Please design the outer cover for a mower's drive wheel. It hides the axle nut and keeps grass out of the wheel's hollow. Each mower has two, so 120,000 a year.

Datum: the wheel's axis and the face of its rim, outward positive, in mm. The rim's flat face begins at radius 91. Inside that the wheel is hollow, down to -11. The shaft's end reaches +3, and the nut's washer has a radius of 12.

A separate snap-on ring holds the cover by its edge: the ring's lip covers everything beyond radius 97.5, lies 2 above the rim face, and leaves room to radius 100.3. The rim has a hole of 3.2 at radius 97, which can keep the cover from turning.

It may stand out to +12. It scrapes along walls and kerbs, and sees sun, mud and hose water.

This is a visible part that scrapes along walls, so it is moulded in ASA, which keeps its colour in the sun. The colour goes right through, and a textured surface hides scratches.

The edge is 2 mm thick, to fill the gap under the ring's lip, and has a radius of 99.5 mm, which leaves 0.8 mm to the ring. It needs no clips of its own. A 3 mm peg enters the rim's hole and stops the cover from turning.

From the edge the cover domes out to 9 mm at the middle. Its inside there clears the shaft's end by 4 mm. Five pockets sink to 5 mm below the rim face, into the wheel's hollow. Their side walls act as ribs, so the thin dome resists a push without extra ribs behind it, which could show as sink marks on the face.

CAD program (FreeCAD, mm):

```python
"""Wheel cover. z runs outward along the wheel's axis from the mower's middle, so the rim's face, the brief's zero, lies at z = 252."""

import math
import FreeCAD as App
import Part
from FreeCAD import Vector

RIM_FACE = 252
COVER_PROFILE = [(0, 261), (22, 261), (62, 259.5), (95, 254), (99.5, 254)]
POCKETS, POCKET, POCKET_FLOOR = 5, [(-7, 20), (7, 20), (22, 64), (12.5, 86), (-12.5, 86), (-22, 64)], 247


def outline(points, blend):
    """A closed outline. Each corner is rounded from so far before it to so far after it."""
    corners, edges = [], []
    for k, p in enumerate(points):
        ways = [points[k - 1] - p, points[(k + 1) % len(points)] - p]
        corners.append([p + way * min(blend / way.Length, 0.45) for way in ways])
    for k, p in enumerate(points):
        curve = Part.BezierCurve()
        curve.setPoles([corners[k][0], p, corners[k][1]])
        edges.append(curve.toShape())
        edges.append(Part.LineSegment(corners[k][1], corners[(k + 1) % len(points)][0]).toShape())
    return Part.Wire(edges)


def inset(points, by):
    """A flat polygon with each side moved inward."""
    points = [Vector(x, y, 0) for x, y in points]
    sides = list(zip(points, points[1:] + points[:1]))
    turn = math.copysign(1, sum(a.cross(b).z for a, b in sides))
    normals = [Vector(0, 0, turn).cross(b - a).normalize() for a, b in sides]
    moved = [p + (normals[k - 1] + normals[k]) * (by / (1 + normals[k - 1].dot(normals[k]))) for k, p in enumerate(points)]
    return [(p.x, p.y) for p in moved]


def upright(plan, blend, z0, z1, shrink0, shrink1):
    """A plan outline drawn from z0 to z1, and moved inward so far at each."""
    rings = [outline([Vector(x, y, z) for x, y in inset(plan, by)], blend) for z, by in ((z0, shrink0), (z1, shrink1))]
    return Part.makeLoft(rings, True, True)


def pin(x, y, z0, z1, d):
    return Part.makeCylinder(d / 2, z1 - z0, Vector(x, y, z0))


def turned(profile):
    """A profile (r, z), revolved about z."""
    points = [Vector(r, 0, z) for r, z in profile]
    face = Part.Face(Part.makePolygon(points + points[:1]))
    return face.revolve(Vector(0, 0, 0), Vector(0, 0, 1), 360)


PEG = (0, 97, 3)  # clocks the cover


def cover_body(depth):
    """The dished cover with its five pockets, so far under its face."""
    dish = turned([*((r, z - depth) for r, z in COVER_PROFILE[:-1]), (105, COVER_PROFILE[-1][1] - depth), (105, 235), (0, 235)])
    pocket = upright(POCKET, 2.5, POCKET_FLOOR - depth, 262, 4.2 - depth * 0.75, -0.3 - depth * 1.05)
    return dish.cut([pocket.rotated(Vector(0, 0, 0), Vector(0, 0, 1), 360 / POCKETS * k) for k in range(POCKETS)])


wall = COVER_PROFILE[-1][1] - RIM_FACE
cover = cover_body(0).common(pin(0, 0, 230, 270, 2 * COVER_PROFILE[-1][0]))
cover = cover.cut(cover_body(wall).fuse(pin(0, 0, 229, 236, 220)))
cover = cover.fuse(pin(PEG[0], PEG[1], RIM_FACE - 2.5, RIM_FACE + 1, PEG[2])).removeSplitter()

result = cover
Part.show(result)
```
